Four contact tubes must be held in a row, insulated from one another and from an aluminium nose.

The tubes are 1.32 mm across at 2.00 mm pitch, centred on the nose's axis. Each has a collar, 1.6 mm across, that rests on this part's front face and sets the contact's height. The nose has a 10.0 mm bore ending in a flat ledge, where the bore narrows to 8.5 mm. The collars' seat must lie 10.0 mm in front of that ledge.

Each tube can be pushed rearwards with 25 N. The paths carry up to 24 V and need over 100 megohm between them, at 10 to 40 °C, with isopropanol wiped nearby. A gauge will set the tubes' final pitch to a few hundredths while resin cures behind this part. Quantity: 500 a year, without a mould.

PEI insulates well and stays stable: over a 6 mm span, 15 K moves it only about 0.005 mm. I turn a plain 10 mm long plug and drill its four 1.35 mm holes in one set-up, so that they share one datum.

The holes give each tube 0.03 mm of play, which lets the gauge set the pitch. They leave webs of only 0.65 mm. A press fit in the nose would squeeze these, so the plug is 9.9 mm across and bonded with epoxy.

Under 25 N, a collar bears on π/4 x (1.6² - 1.35²) = 0.58 mm², which gives 43 MPa. That is acceptable for PEI as a rare load. A 0.3 mm chamfer on the rear rim eases entry and still leaves a ring from 8.5 to 9.3 mm on the ledge: 100 N / 11.2 mm² = 9 MPa.

The model, in build123d:

```python
"""Pin holder."""

from build123d import *

PITCH = 2
PIN_X = [(k - 1.5) * PITCH for k in range(4)]
HOLDER_D = 10
HOLDER_L, HOLDER_PLAY, HOLDER_EDGE = 10, 0.1, 0.3  # a bonded slip fit, which leaves the pin holes their size and pitch
PIN_HOLE = 1.35  # 75 mil series: the receptacles slide in, and are bonded by the potting while a gauge holds their pitch


def boss(d, start, end, mode=Mode.ADD):
    with Locations((0, 0, (start + end) / 2)):
        Cylinder(d / 2, end - start, mode=mode)


def bore(d, start, end):
    boss(d, start, end, Mode.SUBTRACT)


def rim(piece, d, z):
    """The round edge of diameter d at height z."""
    return [e for e in piece.edges().filter_by(GeomType.CIRCLE) if abs(2 * e.radius - d) + abs(e.arc_center.Z - z) < 1e-4]


def pin_row():
    return Locations(*[(x, 0) for x in PIN_X])


with BuildPart() as holder:
    boss(HOLDER_D - HOLDER_PLAY, 0, HOLDER_L)
    chamfer(rim(holder, HOLDER_D - HOLDER_PLAY, HOLDER_L), HOLDER_EDGE)
    with pin_row():
        bore(PIN_HOLE, 0, HOLDER_L)

result = holder.part
```
